This is the back of a drone's ball-shaped camera housing, 56 mm in radius, which meets the front half, a 2 mm skin, on the upright plane through the ball's centre, and a side cheek 33 mm to each side. Each cheek brings two 2.2 mm tapping screws, 24.7 mm behind the centre and as far above and below, with spigots round them of 4.6 mm, 1.2 long; a 38 mm square image board sits 35 mm back on four like screws, 17 mm to each side, above and below. A card holder of 16 x 3.5 x 15 mm points 45° down and back, its mouth 51 mm from the centre, behind an 18 x 9 mm opening with a rubber bung, 22 x 13 mm outside; the electronics give off 4 W, a yoke passes at 59 mm, dust over 1 mm stays out, and 300 are needed a year.

Bosses, side lugs and a slanted card pocket point in different directions. A mould would need several slides for 300 a year, so I print the shell in PA12 powder and paint it.

At the front edge a lip, 1.1 mm thick, reaches 2.5 mm into the other half with 0.3 mm of clearance. It lines up the two skins and covers the seam.

Lugs at each side take the cheeks' screws in 1.75 mm pilot holes. The upper spigot fits a 4.8 mm hole; the lower one fits a slot 5.6 mm long, so printing error between the two cannot jam them. The skin stops 0.3 mm short of the lugs' faces, which leaves an even seam.

Four 6 mm bosses carry the image board. A cradle holds the card's holder with 0.3 mm of play, and the bung lies in a well in the skin.

Six slots of 26 x 0.9 mm let the heat out at the back and keep 1 mm dust out. Outside, the skin also has two shallow grooves and part of a sunk panel.

The part in build123d (millimetres):

```python
"""Rear shell."""

import functools
import math
from build123d import *

BALL_R = 56
BALL_WALL = 2
BAND_X = 33
BALL_SEAM = 0.3
CHEEK_TAB, CHEEK_SCREW_R, BAND_GROOVE_X, BROW_PANEL = (28, 14, 20.5), 35, 29, (24, -36, 12, 0.7)
CHEEK_BOSS_D = 7.6
SPIGOT_SEAT, SPIGOT_SLOT = (4.8, 1.5), 5.6  # the upper one stands in a hole, the lower one in a slot so long, which points at that hole
VENT = (26, 0.9)
VENT_PITCH = 4
VENTS = 6
CARD_ANGLE, CARD_HOLDER, CARD_R, CARD_MOUTH, CARD_BUNG = -45, (16, 3.5, 15), 51, (18, 9), (22, 13, 1.2)  # the memory card's slot
IMAGE_SCREW = 17
IMAGE_Y = 35
HIGH = (Align.CENTER, Align.CENTER, Align.MAX)


def polar(radius, count, start=0):
    return [(radius * math.cos(a), radius * math.sin(a)) for a in (math.radians(start + 360 * k / count) for k in range(count))]


def four(x, y):
    return [(x, y), (-x, y), (-x, -y), (x, -y)]


CHEEK_SCREWS = polar(CHEEK_SCREW_R, 4, 45)


def drilled(holes):
    """The circles of a table {diameter: places}."""
    return [Pos(x, y) * Face(Wire.make_circle(d / 2)) for d, places in holes.items() for x, y in places]


def ball(radius):
    """A sphere whose poles lie on the pitch axis."""
    return Solid.make_sphere(radius, Plane((0, 0, 0), x_dir=(0, 0, -1), z_dir=(1, 0, 0)))


def cheek_side(gap):
    """What belongs to the left cheek: all beyond the band, and a tab toward the lens."""
    x, narrow, wide = CHEEK_TAB
    with BuildPart() as side:
        with Locations((BAND_X - gap, 0, 0)):
            Box(BALL_R, 3 * BALL_R, 3 * BALL_R, align=(Align.MIN, Align.CENTER, Align.CENTER))
        with BuildSketch(Plane.XZ):
            Polygon((x - gap, -narrow - gap), (BAND_X, -wide - 2 * gap), (BAND_X, wide + 2 * gap), (x - gap, narrow + gap), align=None)
        extrude(amount=2 * BALL_R)
    return side.part


@functools.cache
def ball_band():
    half, front, back, depth = BROW_PANEL
    with BuildPart() as band:
        add(ball(BALL_R) - ball(BALL_R - BALL_WALL))
        add([cheek_side(BALL_SEAM), mirror(cheek_side(BALL_SEAM), Plane.YZ, mode=Mode.PRIVATE)], mode=Mode.SUBTRACT)
        with BuildSketch() as panel:  # a sunk panel over the lens
            with Locations((0, (front + back) / 2)):
                RectangleRounded(2 * half, back - front, 4)
        add(extrude(panel.sketch, BALL_R + 1, mode=Mode.PRIVATE) - ball(BALL_R - depth), mode=Mode.SUBTRACT)
        for side in (1, -1):
            with Locations((side * BAND_GROOVE_X, 0, 0)):
                groove = Box(0.8, 3 * BALL_R, 3 * BALL_R, mode=Mode.PRIVATE)
            add(groove - ball(BALL_R - 0.5), mode=Mode.SUBTRACT)
            with BuildSketch(Plane.YZ.offset(side * BAND_X)) as lugs:  # for the cheeks' screws
                with PolarLocations(CHEEK_SCREW_R + 8, 4, 45):
                    SlotCenterToCenter(16, CHEEK_BOSS_D)
                add(drilled({1.75: CHEEK_SCREWS}), mode=Mode.SUBTRACT)
            add(extrude(lugs.sketch, 8, dir=(-side, 0, 0), mode=Mode.PRIVATE) & ball(BALL_R - 1))
    return band.part


def round_the_ball(angle):
    """A place at the ball's centre whose z points so far up from the back; x stays the pitch axis."""
    return Rot(angle - 90, 0, 0)


def vents(middle):
    return [round_the_ball(middle + VENT_PITCH * (k - (VENTS - 1) / 2)) * Pos(0, 0, BALL_R - BALL_WALL) for k in range(VENTS)]


CARD, BUNG_R = round_the_ball(CARD_ANGLE), BALL_R - 1.8
REAR_CHEEK_SCREWS = [(y, z) for y, z in CHEEK_SCREWS if y > 0]

with BuildPart() as shell:
    add(ball_band())
    split(bisect_by=Plane.XZ, keep=Keep.BOTTOM)
    with Locations((0, 2, 0)):  # a lip that enters the front shell
        root = Box(2 * BAND_GROOVE_X - 4, 3, 3 * BALL_R, mode=Mode.PRIVATE)
    add(root & (ball(BALL_R - 1) - ball(BALL_R - BALL_WALL - 1.5)))
    lip = Box(2 * BAND_GROOVE_X - 4, 5, 3 * BALL_R, mode=Mode.PRIVATE)
    add(lip & (ball(BALL_R - BALL_WALL - 0.3) - ball(BALL_R - BALL_WALL - 1.4)))
    upper, lower = REAR_CHEEK_SCREWS
    for side in (1, -1):
        with BuildSketch(Plane.YZ.offset(side * BAND_X)):
            with Locations(upper):
                Circle(SPIGOT_SEAT[0] / 2)
            with Locations(lower):
                SlotOverall(SPIGOT_SLOT, SPIGOT_SEAT[0], rotation=90)
        extrude(amount=SPIGOT_SEAT[1], dir=(-side, 0, 0), mode=Mode.SUBTRACT)
    seat = Plane.XZ.offset(-IMAGE_Y)  # bosses for the image board
    with BuildSketch(seat) as bosses:
        with Locations(*four(IMAGE_SCREW, IMAGE_SCREW)):
            Circle(3)
    add(extrude(bosses.sketch, -BALL_R, mode=Mode.PRIVATE) & ball(BALL_R - 1))
    extrude([seat * hole for hole in drilled({1.75: four(IMAGE_SCREW, IMAGE_SCREW)})], 8, dir=(0, 1, 0), mode=Mode.SUBTRACT)
    with Locations(*vents(0)):
        Box(*VENT, 4 * BALL_WALL, mode=Mode.SUBTRACT)
    width, thick, length = CARD_HOLDER  # a cradle for the card's holder, and a well for its bung
    add(CARD * Pos(0, 0, CARD_R - 1.5) * Solid.make_box(CARD_BUNG[0] + 2, CARD_BUNG[1] + 2, BALL_R, Plane((-CARD_BUNG[0] / 2 - 1, -CARD_BUNG[1] / 2 - 1, 0))) & ball(BALL_R - 0.5))
    with Locations(CARD * Pos(0, 0, CARD_R)):
        Box(width + 3, thick + 3, length / 2, align=HIGH)
        Box(width + 0.3, thick + 0.3, length, align=HIGH, mode=Mode.SUBTRACT)
    for size, radius, level in ((CARD_MOUTH, 2, CARD_R), ((CARD_BUNG[0] + 0.4, CARD_BUNG[1] + 0.4), 4, BUNG_R)):
        with BuildSketch(Plane(CARD).offset(level)):
            RectangleRounded(*size, radius)
        extrude(amount=BALL_R - CARD_R, mode=Mode.SUBTRACT)

result = shell.part
```
